A scissor lift in an MRI needle robot has two rear legs, each ending in a sliding foot. Please design that foot; one design serves left and right. Four a year, no ferrous metal.

Datum: the leg's pin axis, x rearward, z up.
- Pin: 3.97 mm, across the foot. The leg's end is 12.8 mm wide with a radius of 5.5 mm. It leans forward, 18 to 74 degrees above level.
- Glider: top at z = -10.4, with M3 inserts at x = ±7. Its rail is 17 mm wide, with its top at z = -10.9 and its base at z = -16.4.
- A cross bar butts against the inner side face, 11 mm from the middle, with an M3 thread at x = 14.5, z = 0.
- At full height a fixed foot's face comes to x = -11 and may touch.

The worst load is about 70 N, lifting the foot off its glider.

The foot has to hold a pin, let the leg swing forward and stay on its glider under 70 N. I mill it from acetal, which is tough and needs no tooling.

- The fork is 12.9 mm wide for the 12.8 mm leg and open at the nose, so the leg can lie at 18 degrees. Its floor is 5.8 mm below the pin, 0.3 mm clear of the leg's end.
- The cheeks are 4.55 mm each. The pin is pressed into 3.9 mm holes and bears with 70 / (3.97 x 9.1) = 2 MPa.
- Two countersunk M3 screws go through the 4.6 mm floor into the glider, under the leg.
- Skirts straddle the rail with 0.3 mm on each side and end 0.5 mm above its base.
- The cross bar's screw hole is countersunk from both sides, so the same foot fits left and right.
- The nose ends at 11 mm, where it meets the fixed foot as the lift's top stop.

CAD program (build123d, mm):

```python
"""Rear slide foot."""

from typing import NamedTuple
from build123d import *

DOWN = (0, 0, -1)
FAR = (0, 1, 0)
SIDES = (-1, 1)
SHEET_THIN = 3
SHEET = 6
SHEET_BASE = 10
PITCH = {2.5: 0.45, 3: 0.5, 4: 0.7, 5: 0.8, 10: 1, 18: 0.75}  # M10 and M18 are fine threads
CLEARANCE = {2.5: 2.9, 3: 3.4, 4: 4.5}
SUNK_HEAD = 6.7  # ISO 10642 M3; in acrylic only under nylon screws
CBORE = 6  # DIN 974 M3
LEAD_IN, FORK_LEAD_IN = 0.3, 0.5
END_PLAY = 0.1
PIN_PRESS = 3.9
GLIDER_H = 6
GLIDER_PITCH = 14
RAIL_Z = SHEET_BASE + SHEET_THIN
GLIDER_TOP = RAIL_Z + GLIDER_H
LINK_WASHER_T = 0.8
LAYER = SHEET + LINK_WASHER_T / 2  # a link's outer face from the scissor's middle
FOOT_Z = 29.4
FOOT_W = 22
FOOT_TOP = 10
FORK_W, FORK_FLOOR, FORK_END, FORK_R = 2 * LAYER + END_PLAY, -5.8, 11.4, 3.5
SLIDE_NOSE = 11
REAR_SLIDE_TAIL = 19
REAR_SLIDE_ROUNDS = (6, 2)
SLIDE_SKIRT, SLIDE_GROOVE = 5.5, 17.6
CROSS_X = 14.5


class Drilling(NamedTuple):
    """A hole from its mouth along a direction. kind: plain, tapped, reamed or seat (milled, with a flat floor); sink: diameter of the 90 degree mouth; recess: depth of a counterbore."""
    at: tuple
    along: tuple
    d: float
    depth: float
    kind: str = "plain"
    blind: bool = False
    sink: float = 0
    recess: float = 0

    @property
    def drill_d(self):
        return {"plain": self.d, "tapped": round(self.d - PITCH.get(self.d, 0), 2), "reamed": round(self.d - 0.2, 1), "seat": round(self.d - 0.4, 2)}[self.kind]

    @property
    def drill_depth(self):
        return self.depth + (1.6 * PITCH[self.d] if self.blind and self.kind == "tapped" else 0)


def sunk(at, along, depth):
    return Drilling(at, along, CLEARANCE[3], depth, sink=SUNK_HEAD)


def reamed(at, along, d, depth, blind=False):
    return Drilling(at, along, d, depth, "reamed", blind, d + 2 * LEAD_IN)


def half_section(outline):
    """The face in XZ inside a list of (diameter, z)."""
    with BuildSketch(Plane.XZ) as section:
        with BuildLine():
            Polyline(*[(d / 2, z) for d, z in outline], close=True)
        make_face()
    return section.sketch


def cut_holes(holes):
    """Drills, countersinks, reams and taps the part that is being built."""
    for hole in holes:
        outline = [(0, 0), (hole.sink, 0), (hole.d, (hole.sink - hole.d) / 2)] if hole.sink else [(0, 0), (hole.d, 0)]
        if hole.recess:
            outline[1:] = [(CBORE, 0), (CBORE, hole.recess), (hole.d, hole.recess)]
        outline.append((hole.d, hole.depth))
        if hole.drill_depth > hole.depth:
            outline += [(hole.drill_d, hole.depth), (hole.drill_d, hole.drill_depth)]
        outline.append((0, hole.drill_depth + hole.blind * 0.3 * hole.drill_d))
        mouth = Plane(hole.at, z_dir=hole.along)
        revolve(mouth.location * half_section(outline), Axis(hole.at, hole.along), mode=Mode.SUBTRACT)


SLIDE_SEAT = GLIDER_TOP - FOOT_Z
FOOT_PIN_HOLE = reamed((0, -FOOT_W / 2, 0), FAR, PIN_PRESS, FOOT_W)
SLIDE_FOOT_HOLES = [FOOT_PIN_HOLE, *[sunk((side * GLIDER_PITCH / 2, 0, FORK_FLOOR), DOWN, FORK_FLOOR - SLIDE_SEAT) for side in SIDES]]
REAR_SLIDE_HOLES = [*SLIDE_FOOT_HOLES, *[sunk((CROSS_X, side * FOOT_W / 2, 0), (0, -side, 0), FOOT_W / 2) for side in SIDES]]


def cut_fork(plan, floor, top):
    """Sinks a fork of that plan into the part that is being built, with a lead-in along its mouth."""
    extrude(Pos(0, 0, floor) * plan, amount=top - floor, mode=Mode.SUBTRACT)
    extrude(Pos(0, 0, top - FORK_LEAD_IN) * plan, amount=FORK_LEAD_IN, taper=-45, mode=Mode.SUBTRACT)


tail = REAR_SLIDE_TAIL
rounds = REAR_SLIDE_ROUNDS
holes = REAR_SLIDE_HOLES

with BuildPart() as foot:
    with BuildSketch(Plane.YZ.offset(-SLIDE_NOSE)):
        with Locations((0, SLIDE_SEAT - SLIDE_SKIRT)):
            Rectangle(FOOT_W, FOOT_TOP - SLIDE_SEAT + SLIDE_SKIRT, align=(Align.CENTER, Align.MIN))
            Rectangle(SLIDE_GROOVE, SLIDE_SKIRT, align=(Align.CENTER, Align.MIN), mode=Mode.SUBTRACT)
    extrude(amount=SLIDE_NOSE + tail)
    for end, radius in zip((0, -1), rounds):
        fillet(foot.edges().filter_by(Axis.Y).group_by(Axis.Z)[-1].sort_by(Axis.X)[end], radius)
    with BuildSketch(mode=Mode.PRIVATE) as fork:
        with Locations((FORK_END, 0)):
            RectangleRounded(FORK_END + SLIDE_NOSE + 2 * FORK_R, FORK_W, FORK_R, align=(Align.MAX, Align.CENTER))
    cut_fork(fork.sketch, FORK_FLOOR, FOOT_TOP)
    cut_holes(holes)

result = foot.part
```
